- Closes the long sides of a steel-framed pier under a machine's service platform, to keep stones and weather out.
- Each long side is 4,800 mm long. From one corner, on the slab, 90 mm square posts are centred at 45, 2,400 and 4,755 mm. A sill joins them from 2,360 to 2,450 mm up. The cladding must reach at least 2,370 mm up, and may not pass 2,450.
- Posts and sills have flush outer faces and carry the whole platform.
- The two sides together make eight equal fields, two high and two long. One has a manhole and is a separate part; this part fills the other seven.
- Load: wind, splash and small stones only.
- Need: 420 a year.

The frame carries the platform, so this panel only has to close a gap. It is a plain rectangle of 3 mm mild steel S235, 2,400 x 1,190 mm, with no holes or bends.

The length puts the upright joint on the centre of the middle post. Each panel then has 45 mm of post behind that edge to weld to, and the full 90 mm at the corner.

Two panels make 2,380 mm of height, so the upper one laps the sill by 20 mm. That is enough for a weld along the top.

One panel comes out of a standard 2,500 x 1,250 mm sheet with little waste. It weighs 2.4 × 1.19 × 3 × 7.85 = 67 kg, which a small hoist can hold in place for tacking. One blank serves all seven fields.

The model, in FreeCAD:

```python
"""Pier side, drawn flat with its middle at the origin: x runs along the pier, y is upright, and the face on z = 0 lies against the posts."""

import FreeCAD as App
import Part
from FreeCAD import Vector

PLATFORM_L = 4800
PIER_H = 2380
PIER_T = 3

width = PLATFORM_L / 2
height = PIER_H / 2
thickness = PIER_T

piece = Part.makeBox(width, height, thickness, Vector(-width / 2, -height / 2, 0))

result = piece
Part.show(result)
```
